A live 6 mm rod passes through a 10 mm hole in an earthed plate, 1.2 mm thick, and must be guided there without touching it. Zero is the plate's upper face, and the rod's axis is the centre.

A metal collar fixed to the rod begins at 2.8 mm. As the rods warm unevenly, plate and collar close up by as much as 0.35 mm, and nothing may jam. Live and earthed metal must stay 1 mm apart.

From above, titanium vapour settles as a conducting film on every surface it can see. The film must not join rod and plate. The chamber's port wall leaves 6.4 mm from the rod's axis.

Ultra-high vacuum, 350 °C bakes. We use 900 a year, and coated ones slide off for replacement.

Film is the real enemy here, since plain insulation at a few volts is easy. I use alumina, dry-pressed and fired without grinding, so every fit must swallow about 1% of firing scatter.

The barrel is 9.5 mm in the 10 mm hole and the bore 6.5 mm on the 6 mm rod: 0.25 mm all round in both places. The 1.5 mm wall keeps live and earthed metal apart even with the rod pushed over.

An 11.5 mm rim, 1.5 mm thick, stops the bush from falling through and covers the hole. Under it a 10.5 mm step, 0.7 mm high, rests on the plate, so the rim's underside is hidden from the vapour and breaks the film.

Rim and step take 2.2 mm of the 2.8 mm, which leaves 0.6 mm of float for 0.35 mm of movement. All diameters shrink one way, so the piece leaves the press straight.

CAD program (CadQuery, mm):

```python
"""Bush, drawn upside down: +Z points down along the rod.

Z = 0 is the rim's upper face, 2.2 mm above the plate's upper face when the step rests on it.
"""

import cadquery as cq

EDGE = 0.2
BUSH_D, BUSH_BORE, BUSH_L, BUSH_RIM_D, BUSH_RIM_L = 9.5, 6.5, 8.5, 11.5, 1.5
BUSH_STEP_D, BUSH_STEP_L = 10.5, 0.7  # keeps the rim off the plate, and a band shaded from titanium

bush = (
    cq.Workplane("XY")
    .circle(BUSH_RIM_D / 2)
    .extrude(BUSH_RIM_L)
    .edges("%CIRCLE")
    .chamfer(EDGE)
    .faces(">Z")
    .workplane()
    .circle(BUSH_STEP_D / 2)
    .extrude(BUSH_STEP_L)
    .faces(">Z")
    .workplane()
    .circle(BUSH_D / 2)
    .extrude(BUSH_L - BUSH_RIM_L - BUSH_STEP_L)
    .faces(">Z")
    .edges()
    .chamfer(EDGE)
    .faces(">Z")
    .workplane()
    .hole(BUSH_BORE)
)

result = bush
```
